Heat from a 150 W server processor enters its heat sink through this part. About the processor's middle, its lower face meets a 50 × 68 mm lid through a 0.2 mm thermal pad, under about 1,050 N; on its upper face lie a 3 mm aluminium frame and a flattened heat pipe that winds over an area of 54 × 93 mm, both soldered on. Screws of 5 mm at (±35, 0), (33.5, 45) and (−33.5, −45) and guide posts of 4.2 mm at (33.5, −45) and (−33.5, 43.3) pass beside it, and plastic clips pass 48.75 mm from the middle at both ends, with barbs that reach in to 48.15 mm as they are pushed on. Each screw carries a 9 mm retaining clip, which rises beside the plate when the screw is loosened. Two go into each server, 200,000 a year.

The chip's heat is concentrated near the middle, and the heat pipe runs well beyond the lid. The plate's task is to spread heat sideways, so it is copper, which conducts more than twice as well as common aluminium alloys.

At 58 × 96 mm it covers the whole path of the pipe. It ends 2.4 mm before the nearest screws and 0.75 mm before the plastic clips, whose barbs pass it by 0.15 mm, so it needs no holes or notches. Its corners are rounded to 6 mm for the retaining clips of the two corner screws: such a clip reaches 33.5 − 4.5 = 29 mm from the middle, which is the plate's edge, and would clear 3 mm corners only while its opening faces the plate. The centre of a 6 mm corner lies 10.5 mm across and 3 mm along from the screw's, which leaves √(10.5² + 3²) − 6 − 4.5 = 0.4 mm whichever way the clip is turned, and the plate still covers the pipe.

It is 2 mm thick and weighs about 100 g. Straight through, the temperature drop is only 150 × 0.002 / (390 × 0.0034) = 0.2 K, so more thickness would add weight mainly for the sake of spreading.

A plain plate with 6 mm corners is blanked from strip, and the face towards the chip must stay flat. A thin nickel plating keeps the copper from tarnishing and takes the solder.

The model, in CadQuery:

```python
"""Sink base."""

import cadquery as cq

BASE_T = 2
BASE = (58, 96)

result = (
    cq.Workplane("XY")
    .rect(*BASE)
    .extrude(BASE_T)
    .edges("|Z")
    .fillet(6)  # clears the corner screws' retaining clips
)
```
